Fitters jog a machine axis with three keys in the side of its controller box, often with dusty gloves. Please design the keys.

Datum: the wall's inner face, and the box's underside as z = 0. The wall is 2 mm thick and leans inward by 0.5°, so its inner face stands 0.1 mm further in at the floor than at the top, where the datum lies. Its windows are centred at z = 6.3, 7 mm high, at y = 21, 10 and -1, and 8, 9.6 and 8 mm long. The outer ends of the outer two are rounded to 3.2 mm. Behind the wall the switches' buttons face outward at z = 8.4, one behind each window, about 2 mm from the datum. The board's edge is 2.5 mm from it, at z = 6 to 7.6. The floor is at z = 2, the wall ends at 13.4, and a post stands beyond y = 26.

Keys shouldn't be pressed by brushing past, and dust must stay out. 1,500 boxes a year.

Silicone does three jobs here: it is the key, its spring and the dust seal. One pressed moulding replaces three keys and their guides.

A strip 1.2 mm thick, 31.8 long and 11.4 high lies behind all three windows and covers them. Its face stands 0.1 mm behind the datum, to clear the leaning wall. The keys stand 2.3 mm out from it, 0.2 mm smaller than their windows all round. They end only 0.2 to 0.3 mm outside the wall, so a passing sleeve doesn't press them.

On the back, a 1.6 mm pip behind each key reaches 0.6 mm toward its switch. The pips sit above the keys' middle, at the height of the switches.

Between the keys two longer pips, 1.5 mm, are squeezed by the board's edge and press the strip against the wall. Without them a firm push would move the whole strip back and could work the neighbouring switch as well.

Dust sets the strip's end and the length of these two pips. The strip reaches y = 25.8 and overlaps the window there by 0.8 mm. Ending at 25.2, it would overlap by only 0.2 mm, as much as a key can shift. Pips of 1.15 mm would end 0.05 mm short of the board, and nothing would press the strip against the wall. At 1.5 mm they reach 0.3 mm past the board's edge. The strip takes up 0.04 mm of this as it settles on the leaning wall, and the board can shift 0.1 mm in its screw holes, which leaves a squeeze of 0.16 mm. The board is lowered in after the strip, so it must be held about 0.5 mm further from the wall on its way down, and pushed against the pips before its screws are driven. Lowered straight, its edge could drag the pips down with it. The pips press only between the keys, so the first boxes must still be tried in dust.

The part in CadQuery (millimetres):

```python
"""Keypad. A silicone strip behind the base's wall with three keys through it; x inward from the strip's front face, which stands 0.1 mm behind the datum at the wall; z from the box's underside."""

import cadquery as cq

BOX_W = 42
BASE_H = 13.4
BOX_WALL = 2
KEY_Z, KEY_H, KEY_GAP = 6.3, 7, 0.2  # keys in the base's wall
KEYS = ((21, 8), (10, 9.6), (-1, 8))   # middle along the box, and length
PIP_D, PIP_H, PIP_Z = 1.6, 0.6, 8.4   # on the keypad's back
PAD_T = 1.2                       # keypad between the wall and the board's edge
BOARD_T, BOARD_Z = 1.6, 6
BOARD_KEYS = -16.5


def keys(gap, depth):
    """Three keys in a row, the outer two rounded."""
    row = cq.Workplane("YZ")
    for (y, length), end in zip(KEYS, (">Y", None, "<Y")):
        one = (
            cq.Workplane("YZ", origin=(0, y, KEY_Z))
            .rect(length - 2 * gap, KEY_H - 2 * gap)
            .extrude(-depth)
        )
        if end:
            one = one.edges("|X").edges(end).fillet(KEY_H / 2 - gap - 0.3)
        row = row.add(one)
    return row


low = BOX_WALL
first, last = KEYS[0][0] + 4.8, KEYS[-1][0] - 5               # past the outer windows' ends, against dust
pad = cq.Workplane("XY", origin=(0, (first + last) / 2, low)).box(
    PAD_T, first - last, BASE_H - low, centered=(False, True, False)
)
for key in keys(KEY_GAP, BOX_WALL + 0.3).vals():
    pad = pad.union(cq.Workplane(obj=key))

pips = (
    cq.Workplane("YZ", origin=(PAD_T, 0, PIP_Z))
    .pushPoints([(y, 0) for y, length in KEYS])
    .circle(PIP_D / 2)                                        # reach the switches
    .extrude(PIP_H, taper=2)
)
board_pips = (
    cq.Workplane("YZ", origin=(PAD_T, 0, BOARD_Z + BOARD_T / 2))
    .pushPoints([((a + b) / 2, 0) for (a, _), (b, _) in zip(KEYS, KEYS[1:])])
    .circle(PIP_D / 2)                                        # reach 0.3 mm past the board's edge, which squeezes them
    .extrude(BOARD_KEYS + BOX_W / 2 - BOX_WALL - PAD_T + 0.2, taper=2)
)

result = pad.union(pips).union(board_pips)
```
